Acid mist flows from a spray chamber into a glass injector tube. This part joins the two and carries the spray chamber's arm.

Datum: the front face of the torch's mount, on the injector's axis, z toward the operator. The mount has a bore of 20 and two M3 threads on a 38 mm circle, at 45 and 225 degrees. The injector tube is 6 across and ends at z = 26. The torch's foot, from which it springs, fills the mount's bore up to z = -2. The arm has a bore of 16, 15 deep; its face must rest at z = 13. Staff push it on and pull it off by hand, and the joint must hold the mist in.

Arm and glassware weigh about 3 N, acting some 50 mm in front of the arm's face. Keep within 60 mm across. We make 300 a year.

The acid mist wets bore and nose, so I choose PVDF, which resists it and machines well. The part is turned; only the two screw holes are drilled on the mill.

A spigot of 19.95, 2 long, centres it in the mount. The flange is 50 across and 13 thick, and gives the arm its stop. The two 3.4 holes are counterbored from the front, so the M3 heads lie below the face that the arm meets.

The nose is 15.9 across and 14.5 long, and ends at z = 27.5, 0.5 short of the floor of the arm's bore. At the bore's full depth of 15, a nose only slightly too long would keep the arm off the flange. A groove with a root of 13.6 takes an O-ring with a 1.5 cord: the 16 bore leaves it 1.2, a squeeze of 20%, which seals and still slides by hand. The groove is also the weakest section. Even the full 150 N mm at the arm's face would load its 237 mm³ with only 0.6 MPa. The bore of 6.1 guides the injector but does not seal it. Alone, it would let mist creep through the 0.05 gap round the glass to the back of the flange, which has no seal, and out. So the spigot's end has a seat 8.4 across and 2 deep, for an O-ring of 6 x 1.5 round the injector. That leaves the cord 1.2, again a squeeze of 20%, and the torch's foot closes the seat.

CAD program (OpenSCAD, mm):

```openscad
// Injector holder.

$fn = 96;
eps = 0.01;

M3_CLEARANCE = 3.4;
HOLDER_GROOVE = [13.6, 21, 23];  // root diameter, near side, far side

root = HOLDER_GROOVE[0];
near = HOLDER_GROOVE[1];
far = HOLDER_GROOVE[2];

// Revolves a closed profile of [diameter, distance along the axis].
module turned(profile) {
    rotate_extrude()
        polygon([for (p = profile) [p[0] / 2, p[1]]]);
}

difference() {
    turned([
        [6.1, -2], [19, -2], [19.95, -1.5], [19.95, 0],
        [50, 0], [50, 11], [46, 13], [15.9, 13],
        [15.9, near], [root, near], [root, far], [15.9, far],
        [15.9, 26.5], [15, 27.5], [6.1, 27.5]
    ]);

    // seat for the O-ring round the injector, 6 x 1.5
    translate([0, 0, -2 - eps])
        cylinder(d = 8.4, h = 2 + eps);

    for (angle = [45, 225])
        rotate(angle)
            translate([19, 0, 0]) {
                translate([0, 0, -eps])
                    cylinder(d = M3_CLEARANCE, h = 6 + 2 * eps);
                translate([0, 0, 6])
                    cylinder(d = 6, h = 7 + eps);
            }
}
```
